In a toy robot's drive, this gear takes the motion from one stage and hands it to the last. Two per robot, so 400,000 a year. All teeth are module 0.3, 20°. Depths are in mm outward from the robot's middle plane.

- It runs free on a fixed 1.0 steel pin.
- Driven by a nylon pinion: 10 teeth, shifted +0.4, centre 7.2 away, depth 1.7 to 3.75. The reduction is 3.8 to 1.
- Drives a nylon gear: 24 teeth, shifted −0.4, centre 5.1 away, depth 3.9 to 5.3. The reduction is 2.4 to 1.
- That gear's axle begins at depth 3.9.
- A twin gear runs on the same pin beyond the middle plane.
- The case leaves a radius of 6.1 up to depth 4.0, then 2.3 up to its wall at 5.8.
- Speed 411 rpm; torque up to 0.73 mN m with the motor stalled.
- Closed, greased case.

Both mating gears are nylon, so this one is acetal; unlike plastics wear less on each other. At 400,000 a year it is injection moulded with wheel and pinion in one, which needs no joint between them.

The ratios and centres call for 38 teeth and 10 teeth. The pinion is shifted out by 0.4 and the wheel in by as much, which strengthens the small teeth and keeps the centre distances standard.

The wheel is 1.4 mm wide and ends at 3.5 mm. It has to, because at 5.88 mm radius it sweeps across the line of the axle that begins at 3.9 mm. The pinion goes on to 5.55 mm and covers the whole face of the last gear. At stall its teeth carry 0.73/1.5 = 0.5 N.

Hubs at both ends take the thrust, with 0.05 mm left at the middle plane and 0.1 mm at the case. The bore is 1.06 mm, for free running.

The model, in CadQuery:

```python
"""Second gear."""

from math import acos, cos, degrees, pi, radians, sin, tan
import cadquery as cq

MODULE, PRESSURE_ANGLE, SHIFT, BACKLASH = 0.3, 20, 0.4, 0.06
SECOND_TEETH = 38
PINION_TEETH = 10
PIN_D = 1.0
FACE = 1.4
SECOND_Y = 2.1
END_PLAY = 0.1
GEAR_BORE = PIN_D + 0.06
BAY_Y = 5.8


def toward(start, length, angle):
    return start[0] + length * cos(radians(angle)), start[1] + length * sin(radians(angle))


def tip_radius(teeth):
    """Pinions are shifted out and their tips shortened; wheels are shifted in."""
    addendum = SHIFT + 0.95 if teeth == PINION_TEETH else 1 - SHIFT
    return MODULE * (teeth / 2 + addendum)


def gear_outline(teeth, z):
    """Involute teeth, the first on +X, drawn at height z."""
    shift, pressure = SHIFT if teeth < 17 else -SHIFT, radians(PRESSURE_ANGLE)
    pitch, tip = MODULE * teeth / 2, tip_radius(teeth)
    base, root = pitch * cos(pressure), pitch - MODULE * (1.25 - shift)
    involute = lambda angle: tan(angle) - angle
    thickness = MODULE * (pi / 2 + 2 * shift * tan(pressure)) - BACKLASH / 2
    half = lambda r: degrees(thickness / 2 / pitch + involute(pressure) - involute(acos(min(base / r, 1))))
    middle = base + 0.45 * (tip - base)
    outline = cq.Workplane("XY", origin=(0, 0, z))
    for k in range(teeth):
        at = lambda r, way: toward((0, 0), r, 360 * k / teeth + way * half(r))
        outline = outline.lineTo(*at(root, -1)) if k else outline.moveTo(*at(root, -1))
        outline = (
            outline.lineTo(*at(base, -1))
            .threePointArc(at(middle, -1), at(tip, -1))
            .lineTo(*at(tip, 1))
            .threePointArc(at(middle, 1), at(base, 1))
            .lineTo(*at(root, 1))
        )
    return outline.close()


wheel_y = SECOND_Y
end_y = BAY_Y - END_PLAY

wheel = gear_outline(SECOND_TEETH, wheel_y).extrude(FACE)
pinion = gear_outline(PINION_TEETH, wheel_y + FACE).extrude(end_y - 0.15 - wheel_y - FACE)
lower_hub = cq.Workplane("XY", origin=(0, 0, END_PLAY / 2)).circle(2.8 / 2).extrude(wheel_y - END_PLAY / 2)
upper_hub = cq.Workplane("XY", origin=(0, 0, wheel_y)).circle(2.4 / 2).extrude(end_y - wheel_y)
bore = (
    cq.Workplane("XZ")
    .polyline([(0, 0), (GEAR_BORE / 2 + 0.25, 0), (GEAR_BORE / 2, 0.25), (GEAR_BORE / 2, end_y), (0, end_y)])
    .close()
    .revolve(360, (0, 0), (0, 1))
)

result = wheel.union(pinion).union(lower_hub).union(upper_hub).cut(bore)
```
